Needed: 300 motor pinions a year for the base axis of a robot. Each sits on a servo motor's 19 mm shaft with a 6 mm key and drives a gear of 98 teeth, module 1.5 and 340 HB, at a centre distance of 93 mm. Measured from the pinion's free end toward the motor, the gear's teeth reach to 10.5 mm and the motor's spigot begins at 25.5 mm. The pinion passes 4.0 N m continuously and 9.8 N m at peak, reversing all day at up to about 4,300 rpm, in grease. Play between the teeth should be about 0.075 mm, shared by both gears, since it shows at the robot's tool.

A 93 mm centre distance at module 1.5 leaves 2 × 93 / 1.5 − 98 = 26 teeth, a pitch diameter of 39 mm. The tooth force is 4.0 / 0.0195 = 205 N, which over 10.5 mm of contact gives a flank pressure of about 375 MPa. 42CrMo4 tempered to 340 HB bears about 820 for life, so no hardening is needed after cutting.

That settles the order of work: turn the blank, grind the bore, then hob the teeth on the ground seat, so no quench can distort them. The tooth is thinned by 0.0375 mm, half of the play.

The teeth are 12.5 mm wide, so they overlap the gear's edge. Behind them a 32 mm hub brings the length to 25 mm, 0.5 mm short of the motor's spigot. The keyway runs right through. An M5 set screw in the hub, a quarter turn from the key, keeps the pinion from creeping along the shaft.

CAD program (CadQuery, mm):

```python
"""J1 pinion."""

import math
import cadquery as cq

SHAFT = 19
KEY = 6
KEYWAY = 2.8
LEAD = 0.5
BACKLASH = 0.025
J1_MODULE = 1.5
J1_PINION = 26
J1_WIDTH = 11
J1_HUB = 16
J1_SET_SCREW = 19


def involute(module, teeth, backlash):
    """Half a 20 degree tooth as (radius, angle), from the root to the tip."""
    pitch = module * teeth / 2
    base, root, tip = pitch * math.cos(math.radians(20)), pitch - 1.25 * module, pitch + module

    def rolled(r):
        a = math.acos(min(base / r, 1))
        return math.tan(a) - a

    half = (math.pi * module / 2 - backlash * module) / (2 * pitch) + rolled(pitch)
    return [(r, half - rolled(r)) for r in (root, base, pitch, tip)]


def gear_sketch(module, teeth, backlash):
    """The outline of a spur gear with a tooth on +x."""
    flank, step = involute(module, teeth, backlash), math.tau / teeth

    def at(r, a):
        return (r * math.cos(a), r * math.sin(a))

    root, root_angle = flank[0]
    tip = flank[-1][0]
    outline = cq.Workplane("XY").moveTo(*at(root, -root_angle))
    for k in range(teeth):
        up = [at(r, k * step - a) for r, a in flank]
        down = [at(r, k * step + a) for r, a in flank]
        outline = (
            outline.lineTo(*up[1])
            .threePointArc(up[2], up[3])
            .threePointArc(at(tip, k * step), down[3])
            .threePointArc(down[2], down[1])
            .lineTo(*down[0])
            .threePointArc(at(root, (k + 0.5) * step), at(root, (k + 1) * step - root_angle))
        )
    return outline.close()


width, length, tip, bore = J1_WIDTH + 1.5, 25, J1_MODULE * (J1_PINION + 2) / 2, SHAFT / 2

# toothed rim, hub and bore
pinion = (
    gear_sketch(J1_MODULE, J1_PINION, BACKLASH)
    .extrude(width)
    .union(cq.Workplane("XY").circle(J1_HUB).extrude(length))
    .cut(cq.Workplane("XY").circle(bore).extrude(length))
)
pinion = pinion.faces(">Z").edges().chamfer(LEAD)
pinion = pinion.faces("<Z").edges(cq.selectors.NearestToPointSelector((0, 0, 0))).chamfer(LEAD)

# keyway
pinion = pinion.cut(cq.Workplane("XY").box(bore + KEYWAY, KEY, length, centered=(False, True, False)))

# set screw, M5, from +Y into the bore
pinion = pinion.cut(cq.Workplane("XZ").center(0, J1_SET_SCREW).circle(5 / 2).extrude(-tip))

result = pinion
```
